Each side of a simulator's triangular base is closed by a wall in three lengths. This is the middle one. It joins bottom plate and deck, 342 mm apart. Positions count from the middle of the side and from the wall's foot.
- End walls begin at ±722.5 mm; joint bars behind the seams take M6 screws at ±709 mm.
- Inner webs at ±130 mm take M5 screws. Both rows lie 40, 171 and 302 mm up.
- Outer gussets at ±50 mm: M5, at 45, 165 and 285 mm.
- Deck screws M5 at ±70, 210, 350, 490 and 630 mm; bottom screws M5 at ±70, 360 and 660 mm.
- A hand must reach a belt idler at ±236 mm, 273 mm up, and bring out a 55 mm bolt at ±616 mm, half-way up.
- Shear from a corner: 3.8 kN. Thirty a year.

Access and shear pull in opposite directions here: a hand wants holes, the box wants a closed wall. Four round openings of 180 mm, at ±316 and ±587 mm, serve both. The inner pair reaches the idlers, the outer pair spans the bolts' way out. They leave 81 mm of plate above and below, and 91 mm between the two on each side.

At an opening each strip takes half the shear, 1.9 kN. Over a 90 mm lever that is 171 N m, or about 16 MPa in a 10 × 81 mm section.

The wall is laser-cut from 10 mm 6061-T6 and measures 1,443 mm, so that each seam has a 1 mm gap and length errors do not add up. Its top and bottom edges are drilled and tapped M5; ten millimetres leaves room for these threads. The other holes are plain clearance holes, since webs, gussets and joint bars carry the threads.

CAD program (FreeCAD, mm):

```python
"""Middle wall."""

import FreeCAD as App
import Part
from FreeCAD import Vector

PITCH = {3: 0.5, 4: 0.7, 5: 0.8, 6: 1, 8: 1.25, 10: 1.5, 12: 1.75, 20: 2.5}  # ISO coarse threads
CLEAR = {3: 3.4, 4: 4.5, 5: 5.5, 6: 6.6, 8: 9, 10: 11, 12: 13.5, 20: 22}  # ISO 273 medium
CORE = {3: 2.5, 4: 3.3, 5: 4.2, 6: 5, 8: 6.8, 10: 8.5, 12: 10.2, 20: 17.5}  # tap drills
WALL_H = 342
WALL_T = 10
WALL_SEAM = 722
SEAM_GAP = 1
OPENING_D, OPENING_U = 180, [316 + 271 * i for i in range(4)]
WALL_TOP_SCREWS = [70 + 140 * i for i in range(5)] + [765] + [860 + 160 * i for i in range(4)]
WALL_LOW_SCREWS = (70, 360, 660, 790, 1040, 1260)
WALL_COLUMN = (40, WALL_H / 2, WALL_H - 40)
JOINT_U = 13
CROSS_U = 130
GUSSET_U = 50
GUSSET_SCREWS = (45, 165, 285)
Y = Vector(0, 1, 0)
Z = Vector(0, 0, 1)


def both(points):
    return [(s * x, y) for x, y in points for s in (1, -1)]


def level(points, z=0):
    return [Vector(x, y, z) for x, y in points]


def drill(shape, places, diameter, depth, way=Z):
    """Holes that start at places and run against way."""
    return shape.cut([Part.makeCylinder(diameter / 2, depth, p, way * -1) for p in places])


def tap(shape, places, size, depth, way):
    """Blind tapped holes: the thread, and the core three pitches deeper."""
    shape = drill(shape, places, size, depth, way)
    return drill(shape, places, CORE[size], depth + 3 * PITCH[size], way)


def upright(x0, x1, thickness, top, low, openings=()):
    """A plate that stands between bottom and deck, x along it and y up, with tapped edges. openings: x, y, diameter."""
    plate = Part.makeBox(x1 - x0, WALL_H, thickness, Vector(x0, 0, -thickness / 2))
    for x, y, diameter in openings:
        plate = drill(plate, [Vector(x, y, thickness / 2)], diameter, thickness)
    plate = tap(plate, [Vector(x, WALL_H, 0) for x in top], 5, 14, Y)
    return tap(plate, [Vector(x, 0, 0) for x in low], 5, 16, Y * -1)


def spread(places):
    return [s * u for u in places if u < WALL_SEAM for s in (1, -1)]


wall = upright(
    SEAM_GAP / 2 - WALL_SEAM,
    WALL_SEAM - SEAM_GAP / 2,
    WALL_T,
    spread(WALL_TOP_SCREWS),
    spread(WALL_LOW_SCREWS),
    [(u, WALL_H / 2, OPENING_D) for u in spread(OPENING_U)],
)
wall = drill(wall, level(both([(WALL_SEAM - JOINT_U, y) for y in WALL_COLUMN]), WALL_T / 2), CLEAR[6], WALL_T)
wall = drill(wall, level(both([(CROSS_U, y) for y in WALL_COLUMN] + [(GUSSET_U, y) for y in GUSSET_SCREWS]), WALL_T / 2), CLEAR[5], WALL_T)

result = wall
Part.show(result)
```
